- Lifts one corner of an 88 g quadcopter; turns anticlockwise seen from above.
- Thrust: 0.22 N in hover at 12,500 rpm, 0.33 N at 15,600 rpm. The motor gives at most 2.2 mN m.
- Datum: the motor's top face, on its axis.
- Shaft: plain, round, 1.0 mm, standing 5.0 mm out.
- Neighbouring rotors of the same size: axes 80.6 mm away.
- Battery lid: begins 32.4 mm from the axis and has risen to 1.0 mm above the datum at 38 mm.
- Owners replace it without tools, and must be able to tell it from the clockwise kind.
- Hits walls and fingers; 0 to 40 °C, humid rooms.
- 400,000 a year.

A blade that hits walls should bend before it breaks, so I mould the propeller in nylon. At 76 mm across it leaves 4.6 mm to the next rotor's circle.

Two blades twist from 34° at the root to 12° at the tip, because the tip moves faster and meets the air at a flatter angle. Seen from above, the blade is widest, 8.3 mm, at 22 mm radius. Measured square to its faces, the blade thins from about 1.1 mm at the hub to 0.73 mm at the tip, which keeps the outer blade light. The blades sit 3.5 mm up the hub and pass about 2 mm above the lid.

The 5 mm hub is held by friction alone. Its 1.04 mm bore has three flats on a 0.95 mm circle, which crush onto the shaft over most of the 4.6 mm depth. Flats need less force than a full tight bore. The squeeze is only 0.05 mm, about as much as small nylon mouldings vary, and a loose propeller flies off. So the core pin must be tuned at the mould trial until the circle between the flats measures 0.91 to 0.97 mm. A cone at the mouth guides the shaft in. A dimple 1.9 mm wide on top marks the anticlockwise kind.

The part in CadQuery (millimetres):

```python
"""Propeller CCW. The hub's underside is z = 0, which lies 0.4 mm above the motor's top face."""

from math import cos, pi, radians, tan
import cadquery as cq

RIB_DRAFT = 0.6
MOTOR_L = 20.0
MOTOR_Z = 11.2
SHAFT_OUT = 5.0
PROP_Z, HUB_D, HUB_H, HUB_BORE = 31.6, 5.0, 6.4, 1.04
HUB_GRIP = 0.95  # three flats in the bore crush on the 1 mm shaft
DOT_D = 1.9
DOT_DEEP = 0.4
BLADE_Z = 3.5
BLADE = ((1.2, 1.3, -1.3, 34, 1.4), (5, 1.9, -1.9, 32, 1.25), (10, 3.0, -3.1, 27, 1.1), (16, 3.8, -4.0, 22, 1.0),
         (22, 4.1, -4.2, 18, 0.9), (28, 3.8, -3.9, 15, 0.85), (33, 3.3, -3.3, 13, 0.8), (38, 2.6, -2.6, 12, 0.75))
BLADE_EDGE, BLADE_CAMBER, TIP_CORNER = 0.35, 0.04, 0.9


def turned(*points):
    """A solid of revolution about z from (r, z) corners."""
    return cq.Workplane("XZ").polyline(points).close().revolve(360, (0, 0, 0), (0, 1, 0))


def peg(d, z0, z1, at=(0, 0), draft=RIB_DRAFT):
    """A round boss or core pin, d across at z0, that narrows toward z1."""
    tip = d - 2 * abs(z1 - z0) * tan(radians(draft))
    return turned((0, z0), (d / 2, z0), (tip / 2, z1), (0, z1)).translate((*at, 0))


def blade_line(station, s):
    """The point of a blade section's mean line at s, from 0 at the trailing edge to 1 at the leading edge."""
    _, lead, trail, pitch, _ = station
    y = trail + s * (lead - trail)
    return y, BLADE_Z + y * tan(radians(pitch)) + BLADE_CAMBER * (lead - trail) * (4 * s * (1 - s) - 0.5)


def blade(hand):
    """One twisted, cambered blade along +x; hand 1 leads toward +y."""
    sections = []
    for station in BLADE:
        skin = lambda s, t: (hand * blade_line(station, s)[0], blade_line(station, s)[1] + t / 2)
        edge = max(BLADE_EDGE, 2 * station[4] - 2.1)
        sections.append(
            cq.Workplane("YZ", origin=(station[0], 0, 0))
            .moveTo(*skin(0, edge))
            .threePointArc(skin(0.5, station[4]), skin(1, edge))
            .lineTo(*skin(1, -edge))
            .threePointArc(skin(0.5, -station[4]), skin(0, -edge))
            .close()
            .val()
        )
    solid = cq.Workplane(obj=cq.Solid.makeLoft(sections))
    tip, lead, trail = BLADE[-1][:3]
    for y, side in ((hand * lead, hand), (hand * trail, -hand)):
        a, b = (tip - TIP_CORNER, y + side * 0.2), (tip + 0.05, y - side * TIP_CORNER)
        corner = (
            cq.Workplane("XY")
            .moveTo(*a)
            .radiusArc(b, side * 1.4 * TIP_CORNER)
            .lineTo(tip + 1, b[1])
            .lineTo(tip + 1, y + side)
            .lineTo(a[0], y + side)
            .close()
            .extrude(HUB_H)
        )
        solid = solid.cut(corner)
    return solid


def propeller(hand):
    r, bore = HUB_D / 2, HUB_BORE / 2
    depth = MOTOR_Z + MOTOR_L + SHAFT_OUT - PROP_Z
    hub = (
        turned((0, HUB_H), (r - 0.05, HUB_H), (r, BLADE_Z + 1.4), (r, BLADE_Z - 1.4), (r - 0.2, 0), (0, 0))
        .faces(">Z").edges().fillet(0.6)
    )
    one = blade(hand)
    shaft = (
        cq.Workplane("XY").circle(bore).extrude(depth)
        .intersect(cq.Workplane("XY").polygon(3, HUB_GRIP / cos(pi / 3)).extrude(depth))
    )
    return (
        hub.union(one)
        .union(one.rotate((0, 0, 0), (0, 0, 1), 180))
        .cut(shaft)
        .cut(peg(HUB_BORE + 0.6, 0, 0.6, draft=35))
    )


result = propeller(1).cut(peg(DOT_D + 0.1, HUB_H + 0.1, HUB_H - DOT_DEEP, draft=25))
```
